A drone's leg is a carbon tube, 20 mm outside, that leans outward 25 degrees from upright, and this part joins its top to a flat, level metal plate. The leg's axis meets the plate in the middle of four 3.4 mm holes, 21 mm apart in the direction of lean and 23 mm across it, and a thin sensor lead must pass from the tube up through the plate's 11 mm hole. A hard landing pushes up with 250 N at the foot, 452 mm down the leg; 400 are needed a year.

At the plate the landing load has a lever of 452 × sin 25° = 191 mm, so the joint takes 48 N m. I mill block and socket in one piece from 6061, because a welded joint would sit right where the moment is greatest.

The block is 32 x 31 mm, with its top cut at 25 degrees to lie flat on the plate. It reaches past the screws on the foot's side, so the two far screws work on a lever of about 26 mm and see some 850 N each. Four M3 threads, 8.5 mm deep, take them.

Below the block a 24 mm sleeve holds 34 mm of tube in a 20.1 mm bore, which leaves a glue line. Where the sleeve meets the block, 46 N m gives 67 MPa, even without counting the tube. A 3 mm cross pin backs up the glue; it lies along the bending's neutral axis, where its hole costs little strength. A 9 mm hole up the middle passes the lead.

The model, in FreeCAD:

```python
"""Leg socket. Z is the leg's axis; the slanted top lies against the leg plate, and the foot is toward +X."""

import FreeCAD as App
import Part
from FreeCAD import Vector

M3 = 3
M3_CORE = 2.5
LEAD_IN = 0.4
PIN_PRESS = 0.02  # by which a dowel pin's hole is reamed small
LEG_LEAN = 25  # sideways, from upright
LEG_BORE = 20.1  # leaves a glue line
WEDGE_X = (-18, 14)  # block under the leg plate, from the leg's axis
WEDGE_W = 31
WEDGE_H = 16
WEDGE_R = 4
LEG_SOCKET_D = 24
LEG_SOCKET_END = 50
LEG_SCREWS = (21, 23)  # four M3
LEG_THREAD = 8.5
LEG_PIN_D = 3
LEG_PIN_AT = 38
LEG_WAY_D = 9  # for the compass's lead


def corners(width, length, x=0, y=0):
    return [(x + i * width / 2, y + j * length / 2) for i in (-1, 1) for j in (-1, 1)]


deck = App.Placement(Vector(0, 0, 0), App.Rotation(Vector(0, 1, 0), LEG_LEAN))

wedge = Part.makeBox(WEDGE_X[1] - WEDGE_X[0], WEDGE_W, 2 * WEDGE_H, Vector(WEDGE_X[0], -WEDGE_W / 2, -WEDGE_H))
uprights = [e for e in wedge.Edges if e.BoundBox.ZLength > WEDGE_H]
wedge = wedge.makeFillet(WEDGE_R, uprights)
above = Part.makeBox(100, 100, 50, Vector(-50, -50, 0))
wedge = wedge.cut(above.transformed(deck.toMatrix()))

tube_h = LEG_SOCKET_END - WEDGE_H
foot = Vector(0, 0, -LEG_SOCKET_END)
tube = Part.makeCylinder(LEG_SOCKET_D / 2, tube_h, foot).cut(Part.makeCylinder(LEG_BORE / 2, tube_h, foot))
rims = [e for e in tube.Edges if e.CenterOfMass.z < -LEG_SOCKET_END + 0.01]
tube = tube.makeChamfer(LEAD_IN, rims)

socket = wedge.fuse(tube).removeSplitter()
socket = socket.cut(
    Part.makeCylinder(
        (LEG_PIN_D - PIN_PRESS) / 2, 2 * LEG_SOCKET_D, Vector(0, -LEG_SOCKET_D, -LEG_PIN_AT), Vector(0, 1, 0)
    )
)
socket = socket.cut(Part.makeCylinder(LEG_WAY_D / 2, 2 * WEDGE_H, Vector(0, 0, -WEDGE_H)))
for diameter, depth in ((M3, LEG_THREAD), (M3_CORE, LEG_THREAD + 1.6)):
    for x, y in corners(*LEG_SCREWS):
        hole = Part.makeCylinder(diameter / 2, depth, Vector(x, y, -depth))
        socket = socket.cut(hole.transformed(deck.toMatrix()))

result = socket
Part.show(result)
```
